Each of a quadcopter's four arms needs a spar from hub to motor; that makes 600 a year. Measure radii from the craft's centre.

Clamps with a round bore of 15.875 mm, 5 thick, grip it at radii 105, 127, 370 and 420. Through each an M2 bolt passes upright, right through the spar. At 233 a leg's clamp sits round it, with an M2.5 locating screw that enters from the top only. Three 2.4 mm motor wires run inside, through a nylon guide in each end that keeps them off the bolts and the cut edge. The guides are 13.7 across and need a bore of 14. The wires bend at both ends, so keep the spar between radii 96 and 440.

The motor at 395 lifts with 21 N at most. On a bad landing the leg's foot, 238 below the spar's axis, takes 40 N sideways, and the locating screw must hold that even if its clamp slips. We can't machine carbon. Outdoor use.

With carbon ruled out, I take stock aluminium tube, 15.875 mm with a 0.9 wall, sawn to 325 mm from radius 100 to 425. It weighs 39 g and leaves a 14 mm bore for the wires.

Lift bends it most at the clamp at 127: 21 × 268 = 5.6 N m. The 2.2 mm bolt hole there takes metal from top and bottom, and the stress is 46 MPa. The motor rises 1.6 mm.

The leg decides the alloy. 40 N at 238 mm puts about 1,270 N on the locating screw, and on 2.5 x 0.9 mm of wall that is some 560 MPa in bearing. 6061-T6 would give way; 7075-T6 should hold, which a test must confirm. That hole is 2.7 and goes through the upper wall only. The holes are drilled in a jig, and a brush clears the burrs inside before anodising, since they would cut the wires.

The part in FreeCAD (millimetres):

```python
"""Arm tube. Along x from the craft's centre. Cross bolts and the leg's locating screw keep the clamps from twisting."""

import FreeCAD as App
import Part
from FreeCAD import Vector

CLEAR = {2: 2.2, 2.5: 2.7, 3: 3.4}  # clearance holes by thread
MOTOR_R = 395
TUBE_D, TUBE_WALL, TUBE_FROM, TUBE_TO = 15.875, 0.9, 100, 425
INNER_CLAMP_R, OUTER_CLAMP_R, CLAMP_PITCH = 105, 127, 50
MOTOR_CLAMP_RS = (MOTOR_R - CLAMP_PITCH / 2, MOTOR_R + CLAMP_PITCH / 2)
ROOT_CLAMP_RS = (INNER_CLAMP_R, OUTER_CLAMP_R)
CROSS_BOLT_RS = ROOT_CLAMP_RS + MOTOR_CLAMP_RS
LEG_R = 233


def hole(d, x, z0, z1):
    """A cutter for a round hole from z0 to z1, at x along the tube."""
    return Part.makeCylinder(d / 2, z1 - z0, Vector(x, 0, z0))


start, along = Vector(TUBE_FROM, 0, 0), Vector(1, 0, 0)
outer = Part.makeCylinder(TUBE_D / 2, TUBE_TO - TUBE_FROM, start, along)
inner = Part.makeCylinder(TUBE_D / 2 - TUBE_WALL, TUBE_TO - TUBE_FROM, start, along)
tube = outer.cut(inner)
tube.rotate(start, along, 90)  # turns the seams to the side, clear of the holes

holes = [hole(CLEAR[2], r, -TUBE_D, TUBE_D) for r in CROSS_BOLT_RS]
holes.append(hole(CLEAR[2.5], LEG_R, 0, TUBE_D))
tube = tube.cut(holes)

result = tube
Part.show(result)
```
